- Turns a small motor's rotation into the 1 mm stroke of an air pump's rod.
- Datum: middle plane of the rod's ball bearing, motor side positive.
- Motor shaft: 2.00 mm, plain, ending at -1.4 mm. It runs at 6000 rpm with 1.6 N mm of torque.
- Bearing: 5 mm bore, 8 mm outside, 2.5 mm wide. Its inner ring is 6 mm across, turns with this part and must not creep along it. The bearing goes on last, from the shaft's free end.
- The rod has a lip of 7.2 mm bore round the bearing's axis, from +1.25 to +1.9 mm.
- The motor's mounting plate is at +4.5 mm. Screw heads on it reach down to +2.9 mm, from 4.2 mm off the shaft's axis outward.
- Air load on the rod: about 1.6 N, reversing 100 times a second.
- 5 to 40 °C, dry; 30,000 a year.

A 1 mm stroke needs a throw of 0.5 mm. The part is a 5 mm long piece of free-cutting brass, turned, with its shaft hole drilled 0.5 mm off centre and reamed.

- **Shaft fit:** the hole is 1.98 mm on a 2.00 mm shaft, so it presses on and needs no grub screw. The thinnest wall round it is 2.49 - 0.5 - 0.99 = 1.0 mm.
- **Bearing seat:** 4.97 to 4.98 mm across and 2.65 mm long, a little more than the bearing's width. A 0.3 mm chamfer leads the bearing on. With a seat of the same size as the bearing's bore, a press wouldn't be sure, and nothing at the free end stops the inner ring from creeping off. So the ring slips on and is fixed with a thin film of retaining compound, kept out of the shield, and is held against the shoulder until the compound has set. Pressing the part on the shaft swells the seat by about 0.01 mm, to 4.99 mm at most. The bearing's bore can be as small as 4.992 mm, so the ring still slips on.
- **Shoulder:** 5.8 mm across. It stops the inner ring but stays inside that ring's 6 mm, so it can't rub on the shield or the outer ring. It also clears the rod's lip by 0.7 mm.
- **Clearance to the motor:** the shoulder ends at +3.6 mm, 0.9 mm short of the mounting plate. Off centre it sweeps a radius of 3.4 mm, 0.8 mm inside the screw heads.

The part in build123d (millimetres):

```python
"""Eccentric. The origin lies in the bearing's middle plane, on its axis; z points away from the motor, against the brief's datum."""

from build123d import *

UP = (Align.CENTER, Align.CENTER, Align.MIN)
DOWN = (Align.CENTER, Align.CENTER, Align.MAX)
BEARING_BORE = 5
SEAT_PLAY = 0.025  # for retaining compound; the seat is turned to 4.97-4.98
BEARING_WIDE = 2.5
THROW, ECCENTRIC_D, ECCENTRIC_LONG, ECCENTRIC_END, ECCENTRIC_BORE = 0.5, 5.8, 5, 1.4, 1.98

with BuildPart() as eccentric:  # its shoulder meets the bearing's inner ring
    with Locations((0, 0, -BEARING_WIDE / 2)):
        Cylinder((BEARING_BORE - SEAT_PLAY) / 2, ECCENTRIC_END + BEARING_WIDE / 2, align=UP)
        Cylinder(ECCENTRIC_D / 2, ECCENTRIC_LONG - ECCENTRIC_END - BEARING_WIDE / 2, align=DOWN)
    chamfer(eccentric.edges().sort_by(Axis.Z)[-1], 0.3)
    with Locations((-THROW, 0)):
        Hole(ECCENTRIC_BORE / 2)

result = eccentric.part
```
